- Job: a side bar of a robot finger. One on each side ties the knuckle axle to the middle-joint axle.
- Axles: 5 mm round, 15 mm long, parallel, 43 mm apart, with an M2.5 thread in each end. The bar lies against their end faces and turns with them.
- Room: at most 3.5 mm beyond the axle ends, screw heads included, because the next finger is close.
- A moving finger pad passes below. Between 5 and 36 mm from the knuckle axle, stay within 4 mm of the line between the axles.
- Load: 40 N along the bar, push or pull, when a fingertip is knocked.
- Indoors; 500 a year.

Push is the hard case, because a thin bar buckles before it crushes. In PA12 (E about 1650 MPa), a section of 6.6 × 2.5 mm has I = 8.6 mm⁴ and buckles at π² × 1650 × 8.6 / 43² = 76 N, taken as pinned. At 2 mm thick it would buckle at 39 N, below the load, so I stay at 2.5 mm.

The 6.6 mm width keeps the edge 3.3 mm from the centre line, 0.7 mm inside the limit for the passing pad. The ends widen to a radius of 4.3 mm, which leaves 1.5 mm round the countersinks.

The holes are 2.9 mm, countersunk to 5.6 mm so that the M2.5 heads finish flush. The bar is sintered lying flat, many to a batch, and both holes are then cleared and countersunk with a drill. It has no left or right hand.

CAD program (OpenSCAD, mm):

```openscad
// Digit link. One on each side of a digit, from the knuckle to the middle joint; it lies on z = 0, with the origin midway between the two axles.

$fn = 96;

eps = 0.01;

FREE = 0.4;  // a printed hole over its screw
SUNK_HEAD = 2.24;  // ISO 10642, times d
SUNK_DEPTH = 0.62;
FINGER_AXLE = [5, 2.5, 15, 8];
SIDE_LINK = 43;
LINK_THICK = 2.5;
LINK_WIDE = 6.6;
LINK_END_R = 4.3;

d = FINGER_AXLE[1];

module bore(d, depth) {
    translate([0, 0, -eps])
        cylinder(h = depth + 2 * eps, d = d);
}

// A 90 degree countersink, open upwards at z = 0.
module countersink(d) {
    translate([0, 0, -SUNK_DEPTH * d])
        cylinder(h = SUNK_DEPTH * d + eps, r1 = d / 2, r2 = SUNK_HEAD * d / 2 + eps);
}

module link() {
    difference() {
        linear_extrude(LINK_THICK) {
            square([SIDE_LINK, LINK_WIDE], center = true);
            for (x = [SIDE_LINK / 2, -SIDE_LINK / 2])
                translate([x, 0])
                    circle(LINK_END_R);
        }
        for (x = [SIDE_LINK / 2, -SIDE_LINK / 2])
            translate([x, 0, 0]) {
                bore(d + FREE, LINK_THICK);
                translate([0, 0, LINK_THICK])
                    countersink(d);
            }
    }
}

link();
```
